This is the middle floor of a round classroom robot, 100 mm in diameter: it carries the computer and is clamped between lower and upper posts. With the robot's centre as datum and x to the rear, the M3 posts stand at (-43, ±8.4) and (40, ±22.5) mm, are hexagons 4.7 mm across flats, and clamp with about 170 N each; the computer, about 10 g, stands on spacers with M2.5 screws at x = -33 and 25, y = -13.4 and 9.6 mm. The floor must not conduct, may not stand out beyond the robot's round outline, and is needed 200 times a year.

The floor is flat, insulating and lightly loaded, so I cut it by laser from 3 mm acrylic. The laser makes outline and holes in one setting, with no tool to pay for.

The rear post holes decide the diameter. Their centres lie 45.9 mm from the middle, and with 3.2 mm holes their outer edges reach 47.5 mm. A 98 mm disc leaves 1.5 mm outside them and stays 1 mm inside the robot's outline all round.

That edge is thin, so the posts should be turned only finger-tight. A hexagon bears on 19.1 - 8.0 = 11.1 mm² around its hole, which gives 170 / 11.1 = 15 MPa.

Four 2.7 mm holes take the computer's screws. There is also one 3 mm hole on the left.

The part in CadQuery (millimetres):

```python
"""Disc."""

import cadquery as cq

SIDES = (-1, 1)  # left, right


def both_sides(*points):
    return [(x, side * y) for x, y in points for side in SIDES]


M3_CLEAR = 3.2
M25_CLEAR = 2.7
FRONT_POST = (-43, 8.4)
REAR_POST = (40, 22.5)
DISC_D, DISC_T, LAMP_HOLE, LAMP_AT = 98, 3, 3, (-15.5, -27)
PI_HOLES = (58, 23)
PI_X = -4
PI_CARD_AT = (-25.3, 1.9)
PI_Y = -PI_CARD_AT[1]
POSTS = both_sides(FRONT_POST, REAR_POST)

disc = (
    cq.Workplane("XY")
    .circle(DISC_D / 2)
    .extrude(DISC_T)
)
top = cq.Workplane("XY", origin=(0, 0, DISC_T))
disc = (
    disc.copyWorkplane(top)
    .pushPoints(POSTS)
    .hole(M3_CLEAR)
    .copyWorkplane(top)
    .center(PI_X, PI_Y)
    .rarray(*PI_HOLES, 2, 2)
    .hole(M25_CLEAR)
    .copyWorkplane(top)
    .pushPoints([LAMP_AT])
    .hole(LAMP_HOLE)
)

result = disc
```
